The last axis of a robot has a 50 W motor directly behind its reducer. This part joins both to the aluminium wrist body and keeps the reducer's grease out of the motor.

z runs forward from the motor's face.
- Motor: 30 mm pilot 2.5 mm high, four M3 on a 46 mm circle at 45°, 8 mm shaft.
- Wrist: 56 H7 bore, front face at z 11.5; coolant outside.
- Reducer: 70 mm ring seated at z 14; behind it a back 50 mm wide and 7 mm long.
- Ten M3 screws pass through the ring into the wrist on a 64 mm circle, every 30° except 0° and 180°; a 3 mm dowel passes at 105°.
- Shaft seal 8 × 15 × 3.
- It must carry the wrist's earth connection.
- 10 N m peak at the reducer; 120 N, 25 mm before the ring.
- Build rate: 1,500 a year.

Motor, reducer and wrist meet here, so concentric seats matter most. I turn it from 6061-T6 with the wrist's and the motor's pilots in one chucking, and true the reducer's recess to them. It stays bare, because paint or anodising would break the earth path.

- **Outside:** 55.97 mm in the wrist's 56 mm bore, with a 1.15 mm deep groove for an O-ring against coolant.
- **Motor side:** a 30.03 mm pilot bore, 2.7 mm deep, leaves 0.2 mm beyond the motor's pilot.
- **Seal:** a 15 mm seat from 2.7 to 5.7 mm, stopped by a lip with an 11 mm hole. The motor's four threads also open into the grease, so their screws go in with thread locker.
- **Reducer side:** a 50.03 mm recess, 7.5 mm deep, centres the reducer's back and leaves 0.5 mm behind it.
- **Flange:** 70 mm across and 2.5 mm thick, clamped between ring and wrist by the ten long screws. The joint's torque passes through that stack, not through the motor's four threads. The ring sits on flange sealant, which keeps grease in and coolant out where the O-ring doesn't reach.

The part in build123d (millimetres):

```python
"""Motor adapter."""

import math
from build123d import *

class Sizes:
    def __init__(self, **sizes):
        vars(self).update(sizes)


UP = (0, 0, 1)
LEAD = 0.5
FIT = 0.03
CLEAR = {2.5: 2.9, 3: 3.4, 4: 4.5, 5: 5.5, 10: 11}
SIZE_14 = Sizes(name="Reducer 14", series="high-torque simple unit 14 with Oldham hub", ratio=50, torque=(7, 23), teeth=35.6, ring=70, ring_t=7, step=9.5, back=7, cover=50, lid=2, pcd=64, m=3, out=52, out_pcd=47, out_n=8, out_m=3,
                thread=6, bore=14.3, front=None, rear=None, plate=4.2, window=0, cam=(5, 10.7), tube=False, grams=410)  # 23.5 long; the wave generator rides on the motor's shaft
FRAME_40 = dict(frame=40, corner=52, flange=5, plate=3, pilot=30, pilot_h=2.5, pcd=46, m=3, shaft=8, key=3, key_top=5.2, brake=28, encoder=18, step=12, plug=12, leads=False, belt=8, set_m=3, rpm=7000)
MOTOR_50 = Sizes(watts=50, torque=0.16, length=80, shaft_l=25, grams=480, **{**FRAME_40, "plug": 15.2, "leads": True})  # with flying leads in place of plugs
O_GROOVE = (2, 1.15)
ADAPTER_T, ADAPTER_D, ADAPTER_WALL, ADAPTER_IN = 2.5, 56, 6.5, 11.5
SEAL_6, SEAL_6_Z, SEAL_6_STOP = (8, 15, 3), 2.7, 11  # keeps reducer 6's grease from its motor; where it starts, and the bore of its shoulder
NOSE_ANGLES = [a for a in range(0, 360, 30) if a % 180]
NOSE_PIN = 75


def circle(d, n, start=0, centre=(0, 0)):
    return polar(d, [start + 360 * k / n for k in range(n)], centre)


def polar(d, angles, centre=(0, 0)):
    return [(centre[0] + d / 2 * math.cos(math.radians(a)), centre[1] + d / 2 * math.sin(math.radians(a))) for a in angles]


def at_z(z, points):
    return [(a, b, z) for a, b in points]


def facing(points, way):
    return [Plane(p, z_dir=way).location for p in points]


def turned(profile):
    """A round body about z from its profile (diameter, z)."""
    with BuildPart() as body:
        with BuildSketch(Plane.XZ):
            Polygon(*[(d / 2, z) for d, z in profile], align=None)
        revolve(axis=Axis.Z)
    return body.part


def rounds(points, way, *steps, mode=Mode.SUBTRACT):
    """Stepped round stock or holes at these points; steps are (diameter, height along way)."""
    tool = turned([(0, steps[0][1]), *steps, (0, steps[-1][1])] if steps[-1][0] else [(0, steps[0][1]), *steps])
    with Locations(*facing(points, way)):
        add(tool, mode=mode)


def pegs(points, way, d, low, high, mode=Mode.SUBTRACT):
    rounds(points, way, (d, high), (d, low), mode=mode)


def drilled(points, way, d, depth):
    pegs(points, way, d, -depth, 0)


def motor_points(m):
    return circle(m.pcd, 4, 45)


def flipped(points):
    return [(-a, b) for a, b in points]


def round_piece(shape):
    add(turned(shape.outside + shape.bore[::-1]))
    if shape.groove:
        d, z = shape.groove
        add(turned([(d + 1, z), (d + 1, z + O_GROOVE[0]), (d - 2 * O_GROOVE[1], z + O_GROOVE[0]), (d - 2 * O_GROOVE[1], z)]), mode=Mode.SUBTRACT)


def adapter_shape():
    d, top, seat = ADAPTER_D - FIT, ADAPTER_IN + ADAPTER_T, SIZE_14.cover + FIT
    outside = [(d - 1, 0), (d, LEAD), (d, ADAPTER_IN), (SIZE_14.ring, ADAPTER_IN), (SIZE_14.ring, top)]
    pilot, seal, stop = MOTOR_50.pilot + FIT, SEAL_6[1], SEAL_6_Z + SEAL_6[2]
    bore = [(pilot + 1, 0), (pilot, LEAD), (pilot, SEAL_6_Z), (seal + 0.6, SEAL_6_Z), (seal, SEAL_6_Z + 0.3), (seal, stop), (SEAL_6_STOP, stop), (SEAL_6_STOP, ADAPTER_WALL),
            (seat, ADAPTER_WALL), (seat, top - LEAD), (seat + 1, top)]
    return Sizes(outside=outside, bore=bore, groove=(ADAPTER_D, 1.8))


with BuildPart() as adapter:
    round_piece(adapter_shape())
    drilled(at_z(ADAPTER_WALL, motor_points(MOTOR_50)), UP, 3, ADAPTER_WALL)  # tapped through
    drilled(at_z(ADAPTER_IN + ADAPTER_T, polar(SIZE_14.pcd, NOSE_ANGLES)), UP, CLEAR[3], ADAPTER_T)
    drilled(at_z(ADAPTER_IN + ADAPTER_T, flipped(polar(SIZE_14.pcd, [NOSE_PIN]))), UP, 3, ADAPTER_T)  # reamed

result = adapter.part
```
